- Gives an underwater inspection vehicle at least 20 kg of net lift, to 100 m, with a proof dive to 150 m. 50 a year.
- Datum: deck top, under the lifting eye; x across, y aft.
- Side plates: inner faces at x = ±245. Vehicle length 700; top no higher than 140.
- Four posts, 14 across and 92.5 high, tapped M8, at (±150, ±160). A sleeve 20 across and 93 long surrounds each and takes the clamping.
- Lifting post, 20 across and 117 high, at the centre, with a 36 wide eye on top.
- Upright thruster ducts, 108 across and 114 over their screw heads, at (±183, 0), need open water above.
- A camera head 150 wide swings at radius 152 about an axis at y = -243, 43 below the deck.
- A compass 26 across stands 65 high at (0, 200).
- Instruments: four M4, 26 square, about (151, -224); access from above to a 48 circle on the deck at (0, 293); a 50 well for a sonar, open from above down to the deck, at (0, 48).
- Lift should stay centred near mid-length.

The lift has to survive pressure and take an awkward outline, so I rout it from a block of rigid closed-cell foam and paint it. No mould pays at 50 a year.

The block is 488 wide, 1 mm clear of each side plate, and 125 deep at the crown. At about 0.15 g/cm³, 26 litres lift 22 kg.

The bow notch is 160 wide and 258 deep, to pass the swinging head. It costs about 5 litres forward. Joined rooms 90 deep under the stern remove nearly as much aft, which keeps the lift near mid-length; they also house the compass. A 6 mm vent lets their air out, since trapped air would upset the trim.

Scallops of 58 radius clear the ducts by 4 mm and their screw heads by 1 mm, and a 25 mm blend on the upper rim eases the inflow. Foam would crush under screw heads, so wells of 20.25 take the bonded sleeves. A pocket with its floor 85 above the deck takes the four M4 inserts, and a 68 mm well opens the stern mount.

The part in FreeCAD (millimetres):

```python
"""Float. z counts from the foot of the side plates: the deck top, the brief's datum, is at z = 295."""

import math

import FreeCAD as App
import Part
from FreeCAD import Vector

SIDES = (1, -1)  # port, starboard
length = 700
end_r = 45
float_z, float_top, float_half, crown_r = 295, 420, 244, 1680
notch_half, notch_y, notch_r, notch_blend = 80, -92, 30, 8
cheek_x, cheek_y = 124, -313
scallop_x, scallop_r, scallop_blend = 183, 58, 25
post_at = [(a * 150, b * 160) for b in SIDES for a in SIDES]
post_well_d, post_top = 20.25, 388
eye_well_d, eye_z, eye_hole_d = 38, 412, 21
sonar_y, sonar_d, well_blend = 48, 50, 5
vent_y, vent_d = 175, 6
side_blend, rim_blend = 4, 2.5  # along the side plates, and round the pocket and the wells of the posts
rooms = [(0, 200, 120, 90), *[(a * 137, 261, 176, 132) for a in SIDES]]  # x, y, width, length of the vented trim room underneath
room_deep, room_r = 90, 30
stern_well_y, stern_well_d = 293, 68
pocket_at, pocket_size, pocket_z, pocket_r = (151, -218.5), (60, 75), 380, (6, 24)
insert_at = [(pocket_at[0] + a * 13, -224 + b * 13) for a in SIDES for b in SIDES]
insert_d, insert_len = 6, 10


def drills(points, z, d, depth):
    """Cylinders that start at the points at height z and run down."""
    return [Part.makeCylinder(d / 2, depth, Vector(x, y, z - depth)) for x, y in points]


def both_sides(points):
    """A closed outline from its half on the +x side."""
    return [*points, *[(-x, y, r) for x, y, r in reversed(points)]]


def outline(half):
    """A face from the corners (x, y, radius) on its +x side; rounded corners are square ones."""
    corners = both_sides(half)
    points = [Vector(x, y, 0) for x, y, r in corners]
    edges, starts, ends = [], [], []
    arcs = []
    for i, (x, y, r) in enumerate(corners):
        corner = points[i]
        back = (points[i - 1] - corner).normalize()
        ahead = (points[(i + 1) % len(points)] - corner).normalize()
        starts.append(corner + back * r)
        ends.append(corner + ahead * r)
        middle = corner + (back + ahead) * (r * (1 - math.sqrt(0.5)))
        arcs.append(Part.Arc(starts[i], middle, ends[i]).toShape() if r else None)
    for i, arc in enumerate(arcs):
        if arc:
            edges.append(arc)
        edges.append(Part.makeLine(ends[i], starts[(i + 1) % len(points)]))
    return Part.Face(Part.Wire(edges))


def notch_outline():
    return outline([(notch_half, -length, 0), (notch_half, notch_y, notch_r)])


def cheek_outline():
    run, rise = cheek_x - notch_half, -length / 2 - cheek_y
    return outline([(cheek_x + run, -length / 2 + rise, 0), (notch_half - run / 2, cheek_y - rise / 2, 0)])


def scallop_outline(a):
    near, far = a * scallop_x, a * (scallop_x + 150)
    arc = Part.Arc(Vector(near, -scallop_r, 0), Vector(a * (scallop_x - scallop_r), 0, 0), Vector(near, scallop_r, 0)).toShape()
    sides = Part.makePolygon([Vector(near, scallop_r, 0), Vector(far, scallop_r, 0),
                              Vector(far, -scallop_r, 0), Vector(near, -scallop_r, 0)])
    return Part.Face(Part.Wire([arc, *sides.Edges]))


def rims(shape, points, wide, long, z):
    """The edges above z round the openings at the points."""
    return [e for e in shape.Edges if e.BoundBox.ZMin > z
            and any(abs(e.CenterOfMass.x - x) < wide / 2 + 1 and abs(e.CenterOfMass.y - y) < long / 2 + 1 for x, y in points)]


crown_centre, crown_dir = Vector(0, 0, float_top - crown_r), Vector(0, 1, 0)
up = Vector(0, 0, 2 * float_top)

side = outline([(length / 2, float_z - 10, 0), (length / 2, float_top, end_r)])
side.Placement = App.Placement(Vector(0, 0, 0), App.Rotation(Vector(1, 1, 1), 120))  # x to y, y to z
half_sweep = 10
p = side.rotated(crown_centre, crown_dir, -half_sweep).revolve(crown_centre, crown_dir, 2 * half_sweep)
p = p.cut(Part.makeBox(4 * float_half, 2 * length, float_z, Vector(-2 * float_half, -length, 0)))

p = p.cut([scallop_outline(a).extrude(up) for a in SIDES])
p = p.makeFillet(scallop_blend, [e for e in p.Edges if e.BoundBox.ZMin > float_z + 50 and e.BoundBox.XLength > 20
                                 and abs(e.CenterOfMass.y) < scallop_r + 1])

p = p.cut(notch_outline().extrude(up))
p = p.makeFillet(notch_blend, [e for e in p.Edges if e.BoundBox.ZMax > float_top - end_r and e.BoundBox.ZMin > float_z + 1
                               and e.BoundBox.YLength > 1 and abs(abs(e.CenterOfMass.x) - notch_half) < 0.1])
p = p.cut(cheek_outline().extrude(up))

p = p.common(Part.makeBox(2 * float_half, 2 * length, 4 * float_top, Vector(-float_half, -length, -2 * float_top)))
p = p.makeFillet(side_blend, [e for e in p.Edges if abs(abs(e.CenterOfMass.x) - float_half) < 0.01
                              and e.BoundBox.ZMax > float_z + 1])

above, through = float_top + 1, float_top + 1 - float_z
for y, d in ((sonar_y, sonar_d), (stern_well_y, stern_well_d)):
    p = p.cut(drills([(0, y)], above, d, through))
    p = p.makeFillet(well_blend, rims(p, [(0, y)], d, d, float_top - end_r))
p = p.cut(drills([(0, vent_y)], above, vent_d, through))
p = p.cut(drills([(0, 0)], above, eye_well_d, above - eye_z))
p = p.cut(drills([(0, 0)], above, eye_hole_d, through))
p = p.cut(drills(post_at, above, post_well_d, through))
p = p.makeFillet(rim_blend, rims(p, post_at, post_well_d, post_well_d, post_top))

wide, long = pocket_size
pocket = outline([(wide / 2, -long / 2, pocket_r[1]), (wide / 2, long / 2, pocket_r[0])])
pocket.translate(Vector(*pocket_at, pocket_z))
p = p.cut(pocket.extrude(Vector(0, 0, above - pocket_z)))
p = p.makeFillet(rim_blend, rims(p, [pocket_at], wide, long, pocket_z + 1))
p = p.cut(drills(insert_at, pocket_z, insert_d + 0.1, insert_len))

room_solids = []
for x, y, wide, long in rooms:
    room = outline([(wide / 2, -long / 2, room_r), (wide / 2, long / 2, room_r)])
    room.translate(Vector(x, y, float_z))
    room_solids.append(room.extrude(Vector(0, 0, room_deep)))
p = p.cut(room_solids[0].multiFuse(room_solids[1:]).removeSplitter())

result = p
Part.show(result)
```
